- Job: carries the mast of a waiter robot, which holds a loaded tray out in front, and passes its load to four pillars.
- Datum: the mast's axis, with x to the robot's left.
- Below: four pillars with M8 threads at x ±106, y ±80.
- Above: the mast's 120 mm square foot, with M8 bolts at ±45, ±45, and nuts underneath.
- Looms rise through a rubber grommet for a 26 mm hole at x -84, y 0.
- Load: up to 30 N m tipping the mast forward.
- Indoors, inside a closed skirt.
- 200 needed a year.

The deck only has to spread the foot's 90 mm bolt pattern to pillars 160 mm apart fore and aft, so it is a flat plate, laser-cut from S235 and powder-coated.

30 N m over 160 mm puts 188 N on each pair of pillars. Over the 35 mm from pillar to foot bolt, that bends the plate with 6.6 N m. Across 240 mm less two 9 mm holes, 4 mm of steel sees about 11 MPa if the full width shares the load. The plate needs no ribs or folded edges.

At 240 x 190 mm, it leaves 14 to 15 mm from each pillar's centre to the edge. The 9 mm holes give the M8 screws room to find all four pillars. The loom hole lies between the foot and the edge, clear of both bolt patterns.

CAD program (FreeCAD, mm):

```python
"""Top deck."""

import FreeCAD as App
import Part
from FreeCAD import Vector

PLATE_T = 4
TOP_DECK = (240, 190)
PILLAR_X = 106
PILLAR_Y = 80
FOOT_PITCH = 90
TOP_GROMMETS = [(-84, 0)]
GROMMET_HOLE = 26
CLEAR = {3: 3.4, 4: 4.5, 5: 5.5, 6: 6.6, 8: 9}
SIDES = (1, -1)  # left, right


def corners(w, h, centre=(0, 0)):
    return [(centre[0] + i * w / 2, centre[1] + j * h / 2) for i in SIDES for j in SIDES]


PILLARS = corners(2 * PILLAR_X, 2 * PILLAR_Y)
FOOT_BOLTS = corners(FOOT_PITCH, FOOT_PITCH)


def pierce(plate, spots, d):
    """Round holes through the plate."""
    return plate.cut([Part.makeCylinder(d / 2, PLATE_T + 2, Vector(x, y, -1)) for x, y in spots])


w, h = TOP_DECK
part = Part.makeBox(w, h, PLATE_T, Vector(-w / 2, -h / 2, 0))
upright = [e for e in part.Edges if e.BoundBox.ZLength > PLATE_T / 2]
part = part.makeFillet(14, upright)
part = pierce(part, PILLARS + FOOT_BOLTS, CLEAR[8])
part = pierce(part, TOP_GROMMETS, GROMMET_HOLE)

result = part
Part.show(result)
```
